Between a kettle's lid and its knob a visible spacer lifts the knob about 9 mm off the hot lid. It stands on the lid's flat centre, 14 mm across, and a 4.2 mm screw from below passes through it into the knob, clamping all three; the knob has a 16 mm wide seat and a spigot that hangs 8.7 mm down from it, tapering from 14 to 10 mm. The knob is brittle at its edge, the lid is pulled off with up to 32 N, steam and wet hands are usual, and 100,000 are made a year.

A small drawn cup does this with little metal: 304 stainless, 0.4 mm, tumbled and polished, as it is seen and gets wet.

The knob's spigot goes down into the cup and stands on its floor, so the screw clamps spigot, floor and lid in a solid stack. The wall is 9 mm high and ends 0.1 mm short of the knob's seat. It therefore carries no clamping load, and the knob's brittle edge isn't pressed on a thin rim.

The cup is 16 mm across at the top, to match the knob's seat, and draws in to about 13 mm near the foot, inside the lid's 14 mm flat. Its bore clears the spigot all the way down. The floor is pierced to 4.5 mm for the screw.

The model, in FreeCAD:

```python
"""Collar."""

import math

import FreeCAD as App
import Part
from FreeCAD import Vector

COLLAR_T, COLLAR_H, COLLAR_R, COLLAR_FOOT, COLLAR_KNEE, COLLAR_BENDS = 0.4, 9, 8, 6.5, 4.5, (1.2, 12)
SCREW_CLEAR = 4.5

t = COLLAR_T
hole_d = SCREW_CLEAR

foot_r, knee_r = COLLAR_BENDS
lean = math.atan2(COLLAR_R - COLLAR_FOOT, COLLAR_KNEE)  # of the cone, from Z

# centres of the two bends
foot = Vector(COLLAR_FOOT - foot_r * math.tan((math.pi / 2 - lean) / 2), 0, foot_r)
knee = Vector(COLLAR_R - knee_r, 0, COLLAR_KNEE + knee_r * math.tan(lean / 2))


def on_bend(centre, r, angle):
    return centre + Vector(r * math.cos(angle), 0, r * math.sin(angle))


def line(a, b):
    return Part.LineSegment(a, b).toShape()


def arc(a, b, c):
    return Part.Arc(a, b, c).toShape()


foot_mid = -(math.pi / 2 + lean) / 2

# outer side of the sheet, from the screw hole to the rim
out_hole = Vector(hole_d / 2, 0, 0)
out_foot_a = Vector(foot.x, 0, 0)
out_foot_b = on_bend(foot, foot_r, -lean)
out_knee_a = on_bend(knee, knee_r, -lean)
out_knee_b = Vector(COLLAR_R, 0, knee.z)
out_rim = Vector(COLLAR_R, 0, COLLAR_H)

# inner side, from the rim back to the screw hole
in_rim = Vector(COLLAR_R - t, 0, COLLAR_H)
in_knee_b = Vector(COLLAR_R - t, 0, knee.z)
in_knee_a = on_bend(knee, knee_r - t, -lean)
in_foot_b = on_bend(foot, foot_r - t, -lean)
in_foot_a = Vector(foot.x, 0, t)
in_hole = Vector(hole_d / 2, 0, t)

# Sheet metal turned about Z, from the screw hole out to the rim
profile = Part.Wire([
    line(out_hole, out_foot_a),
    arc(out_foot_a, on_bend(foot, foot_r, foot_mid), out_foot_b),
    line(out_foot_b, out_knee_a),
    arc(out_knee_a, on_bend(knee, knee_r, -lean / 2), out_knee_b),
    line(out_knee_b, out_rim),
    line(out_rim, in_rim),
    line(in_rim, in_knee_b),
    arc(in_knee_b, on_bend(knee, knee_r - t, -lean / 2), in_knee_a),
    line(in_knee_a, in_foot_b),
    arc(in_foot_b, on_bend(foot, foot_r - t, foot_mid), in_foot_a),
    line(in_foot_a, in_hole),
    line(in_hole, out_hole),
])
result = Part.Face(profile).revolve(Vector(0, 0, 0), Vector(0, 0, 1), 360)
Part.show(result)
```
